The front cover of our motor drive hinges down and must bear a hand's 40 N at its edge when open. This bracket holds its left side.

Measure from the drive's middle, up from its feet, and out from the steel lid on which the bracket sits. The cover's pin is 5.5 mm thick with two flats 4.2 mm apart. It turns at 21.5 up, 15 out, and reaches from 55.4 to 59.4 left of the middle. The flats point straight out only when the cover is half open, and only then may it come off. Fully open, at 90°, a lug on the cover needs a stop that faces up, 30.5 up and 36 to 42 out.

With the hand at the middle of the edge, the lug presses down with 40 × 94 / 24 / 2 = 78 N, and the pin pushes up with 58 N. The cover's side wall is 57.8 from the middle, its front 43 out. An M4 screw of the lid, head 8 mm across, passes at 49.5, 26 up. We need 20,000 a year.

The cover should hang on its bracket without loose pins, lift off at one angle only, and stop at 90°. One ear of sheet steel does all three.

The bracket is an angle, stamped and bent from 2 mm galvanised steel. Its foot is 14.5 × 23 mm, for welding to the lid, with a 4.5 mm hole for the lid's screw. The bend's inside radius of 1.6 mm leaves the screw head 0.4 mm of flat to spare.

The ear has a keyhole: a 5.8 mm bore with a mouth 4.5 mm wide, open to the front. The 5.5 mm pin passes only with its flats in line with the mouth, so only with the cover half open.

Above the mouth the ear runs out as a horn, 42 mm from the lid, and the open cover's lug rests on it 24 mm from the pivot. The horn widens from 6.75 mm at the tip to 12.6 mm beside the bore. There 78 N × 24 mm give 1,870 N·mm, and 6 × 1,870 / (2 × 12.6²) = 35 MPa. A hand at one corner of the cover can nearly double that, which is still low for steel.

The model, in build123d:

```python
"""Left hinge bracket."""

from math import radians, tan
from build123d import *

SIDES = (-1, 1)
M4_CLEAR = 4.5
LOW_POST_X = 49.5
TERMINAL_LID_SCREWS = [(s * LOW_POST_X, 26) for s in SIDES]
LID_Z = 124
PIVOT_Y = 21.5
PIVOT_Z = 139
PIVOT_D = 5.5
PIVOT_PLAY = 0.3
PIVOT_FLATS = 4.2
BRACKET_W, BRACKET_T, BRACKET_BEND, BRACKET_LOW, BRACKET_TOP, BRACKET_X, BRACKET_R = 115, 2, 1.6, 14, 37, 43, 3
JAW_H, HORN_H, HORN_Y, HORN_R = 20, 42, 30.5, 1  # the hook's lower jaw, and its upper one, a horn on which the open cover rests
REST_L = 6


def lean(length, angle):
    return length * tan(radians(angle))


def polygon(points, r=0):
    with BuildSketch() as sketch:
        with BuildLine():
            Polyline(*points, close=True)
        make_face()
        if r:
            fillet(sketch.vertices(), r)
    return sketch.sketch


def bent(points, corners):
    """The section of a bent strip: a polygon whose corners, by number, have these radii."""
    with BuildSketch() as sketch:
        add(polygon(points))
        for k, radius in corners.items():
            fillet(sketch.vertices().sort_by_distance(points[k])[0], radius)
    return sketch.sketch


def across(sketch, x0, x1, mode=Mode.ADD):
    """Extrudes a side view (Y, Z) from x0 to x1."""
    extrude(Plane.YZ.offset(x0) * sketch, abs(x1 - x0), dir=(x1 - x0, 0, 0), mode=mode)


def along(sketch, y0, y1, mode=Mode.ADD):
    """Extrudes a cross-section (X, Z) from y0 to y1."""
    extrude(Plane.XZ.offset(-y0) * sketch, abs(y1 - y0), dir=(0, y1 - y0, 0), mode=mode)


def pins(at, d, z0, z1, draft=0, mode=Mode.ADD, r=0):
    """Round bosses, d across at z0, which narrow by the draft toward z1; their far edges are rounded by r."""
    with BuildPart(mode=Mode.PRIVATE) as pin:
        if draft:
            Cone(d / 2, d / 2 - lean(abs(z1 - z0), draft), abs(z1 - z0))
        else:
            Cylinder(d / 2, abs(z1 - z0))
        if r:
            fillet(pin.edges().sort_by(Axis.Z)[-1], r)
    with Locations(*[Location((x, y, (z0 + z1) / 2), (0 if z1 > z0 else 180, 0, 0)) for x, y in at]):
        add(pin.part, mode=mode)


def holes(at, d, z0, z1, draft=0, r=0):
    pins(at, d, z0, z1, draft, Mode.SUBTRACT, r)


def make_right_hinge_bracket():
    """Spot welded to the terminal lid. Its ear has a keyhole for a pivot, and a horn on which the open cover rests."""
    t, r, half, axis = BRACKET_T, BRACKET_BEND, BRACKET_W / 2, PIVOT_Z - LID_Z
    low, top = (PIVOT_Y + s * (PIVOT_FLATS + PIVOT_PLAY) / 2 for s in SIDES)
    section = [(BRACKET_X, 0), (half, 0), (half, HORN_H), (half - t, HORN_H), (half - t, t), (BRACKET_X, t)]
    jaws = [(BRACKET_LOW, 0), (BRACKET_LOW, JAW_H), (low, JAW_H), (low, axis), (top, axis), (top, HORN_H), (HORN_Y, HORN_H),
            (HORN_Y, HORN_H - REST_L - t), (BRACKET_TOP, axis), (BRACKET_TOP, 0)]
    with BuildSketch() as ear:
        add(bent(jaws, dict.fromkeys((1, 7, 8), BRACKET_R) | dict.fromkeys((2, 5, 6), HORN_R)))
        with Locations((PIVOT_Y, axis)):
            Circle((PIVOT_D + PIVOT_PLAY) / 2, mode=Mode.SUBTRACT)
    with BuildPart() as bracket:
        along(bent(section, {1: r + t, 4: r}), BRACKET_LOW, BRACKET_TOP)
        across(ear.sketch, 0, half, Mode.INTERSECT)
        fillet(bracket.edges().filter_by(Axis.Z).group_by(Axis.X)[0], BRACKET_R)
        holes(TERMINAL_LID_SCREWS[1:], M4_CLEAR, 0, t)
    return bracket.part


with BuildPart() as bracket:
    add(make_right_hinge_bracket())
    mirror(about=Plane.YZ, mode=Mode.REPLACE)

result = bracket.part
```
